The main circuit board of a plate washer has to sit above the pumps and valves, clear of leaks. Design what holds it.

Datum: the board's middle in x and y, the chassis floor in z. The board is 184 x 154 mm, about 0.3 kg, with its underside at z 111 and six M3 fixing points at x -71, 0 and 71, y -54 and 48.

You may fix to three neighbours. On the left, a panel's top flange at z 103 has M4 threads at x -85, y -38 and 22. On the right, M4 floor studs stand at x 82, y -7 and 27. At the rear, a panel's inner face lies at y 79.5, and M4 screws come through it at x -49 and 61, z 91.

Wet parts fill the space below z 95, except between x 68 and 98 beside the studs and in the last 10 mm before the rear panel. A fan stands against that panel between x 23 and 83, up to z 79. Plugs are pushed into the board's rear sockets by hand. 500 a year.

Three neighbours offer support, so one sheet can rest on all of them: 1.5 mm galvanised steel, laser-cut and folded.

The flat top lies on the left panel's flange. On the right a leg 58 mm long drops to the floor and turns inward as a foot over the two studs. At the rear a 150 mm wide tab folds down against the rear panel and takes two M4 clinch nuts. It sits below the board's rear sockets, so the push of a plug goes into the rear panel and doesn't rock the leg.

The foot's nuts lie under the top, so two 13 mm holes above them let a socket through before the board goes on. Six 4.2 mm holes take clinched standoffs. These are 8 mm long and start at the sheet's underside, which puts the board 6.5 mm above the steel, enough for the screw heads beneath it.

The model, in build123d:

```python
"""Shelf. Holds the main board above the wet parts. Drawn from the washer's own origin: the brief's datum lies at x 109, y 423, z 17."""

import math
from build123d import *

FOOT_H = 15
CHASSIS_T = 2
PANEL_T = 1.5
FLOOR_Z = FOOT_H + CHASSIS_T
LIP, LIP_SCREW = 21, 13  # a panel's foot, and its studs, from the panel's outer face
FLUID_PANEL_X = 11
REAR_PANEL_Y = 504
SHELF_Z, SHELF_X, SHELF_Y, SHELF_LEG_Y, SHELF_TAB_X = 120, (12, 204), 343, (404, 462), (40, 190)
SHELF_TAB_SCREWS, SHELF_TAB_Z, SOCKET_WAY = (60, 170), 108, 13
MAIN_BOARD_AT = (109, 423)
CLEAR = {3: 3.4, 4: 4.5, 5: 5.5}
CLINCH = {3: (4.2, 6.3, 1.5), 4: (5.4, 7.9, 2), 5: (6.4, 8.7, 2)}  # hole, body, height
POST_D = 4.2
DRILL_POINT = 140
UP = (0, 0, 0)
AFT = (-90, 0, 0)


def level(points, z):
    return [(x, y, z) for x, y in points]


SHELF_SEATS = [(FLUID_PANEL_X + LIP_SCREW, y) for y in (385, 445)]
SHELF_FEET = [(SHELF_X[1] - LIP_SCREW, y) for y in (SHELF_LEG_Y[0] + 12, SHELF_LEG_Y[1] - 12)]
MAIN_POSTS = [(x, y) for x in (-71, 0, 71) for y in (-54, 48)]


def carried(frame, points, z=0):
    """Points of a part's own plane, as they lie in what the part is fixed to."""
    return [tuple((frame * Pos(x, y, z)).position) for x, y in points]


HOLE_TABLE = []  # each hole as it is drawn: kind, mouth, way out, diameter, depth, blind


def brick(xs, ys, zs, mode=Mode.ADD):
    with Locations((min(xs), min(ys), min(zs))):
        Box(*(abs(b - a) for a, b in (xs, ys, zs)), align=Align.MIN, mode=mode)


def prism(sketch, axis, span, mode=Mode.ADD):
    """A sketch drawn out along an axis; its own axes are the other two, in the order x, y, z."""
    plane, way = {"x": (Plane.YZ.offset(span[0]), (1, 0, 0)), "y": (Plane.XZ.offset(-span[0]), (0, 1, 0)), "z": (Plane.XY.offset(span[0]), (0, 0, 1))}[axis]
    extrude(plane * sketch, amount=span[1] - span[0], dir=way, mode=mode)


def turned(profile):
    """A solid of revolution about z, from (radius, z)."""
    with BuildPart() as part:
        with BuildSketch(Plane.XZ):
            Polygon(*profile, align=None)
        revolve(axis=Axis.Z)
    return part.part


def bent(line, t):
    """Section of a sheet that lies left of the line, with bends of one thickness' radius."""
    points = [Vector(p) for p in line]
    ways = [(b - a).normalized() for a, b in zip(points, points[1:])]
    lefts = [Vector(-way.Y, way.X) for way in ways]
    other = [points[0] + lefts[0] * t, *(p + (a + b) * t / (1 + a.dot(b)) for p, a, b in zip(points[1:], lefts, lefts[1:])), points[-1] + lefts[-1] * t]
    with BuildSketch() as sketch:
        Polygon(*points, *other[::-1], align=None)
        for k in range(1, len(points) - 1):
            turns_left = ways[k - 1].cross(ways[k]).Z > 0
            for corner, outside in ((points[k], turns_left), (other[k], not turns_left)):
                fillet(sketch.vertices().sort_by_distance(corner)[0], 2 * t if outside else t)
    return sketch.sketch


def hole(kind, mouths, way, d, depth, blind, profile):
    places = [p if isinstance(p, Location) else Location(p, way) for p in mouths]
    HOLE_TABLE.extend((kind, tuple(p.position), tuple(Plane(p).z_dir), d, depth, blind) for p in places)
    end_r, end_z = profile[-1]
    point = end_r / math.tan(math.radians(DRILL_POINT / 2)) if blind else 0
    cutter = turned([(0, 0), *profile, (0, end_z - point)])
    with Locations(*places):
        add(cutter, mode=Mode.SUBTRACT)


def drilled(mouths, d, depth, way=UP, blind=False):
    hole("drill", mouths, way, d, depth, blind, [(d / 2, 0), (d / 2, -depth)])


top, right, rear = SHELF_Z + PANEL_T, SHELF_X[1], REAR_PANEL_Y - PANEL_T
with BuildPart() as shelf:
    brick((SHELF_X[0], right - 5), (SHELF_Y, rear - 5), (SHELF_Z, top))
    prism(bent([(right - LIP, FLOOR_Z), (right, FLOOR_Z), (right, top), (right - LIP, top)], PANEL_T), "y", SHELF_LEG_Y)
    prism(bent([(rear, SHELF_TAB_Z - 7), (rear, top), (rear - LIP, top)], PANEL_T), "x", SHELF_TAB_X)
    drilled(carried(Pos(*MAIN_BOARD_AT, top), MAIN_POSTS), POST_D, PANEL_T)
    drilled(level(SHELF_SEATS, top), CLEAR[4], PANEL_T)
    drilled(level(SHELF_FEET, FLOOR_Z + PANEL_T), CLEAR[4], PANEL_T)
    drilled(level(SHELF_FEET, top), SOCKET_WAY, PANEL_T)  # to the nuts on its foot
    drilled([(x, rear, SHELF_TAB_Z) for x in SHELF_TAB_SCREWS], CLINCH[4][0], PANEL_T, AFT)

result = shelf.part
```
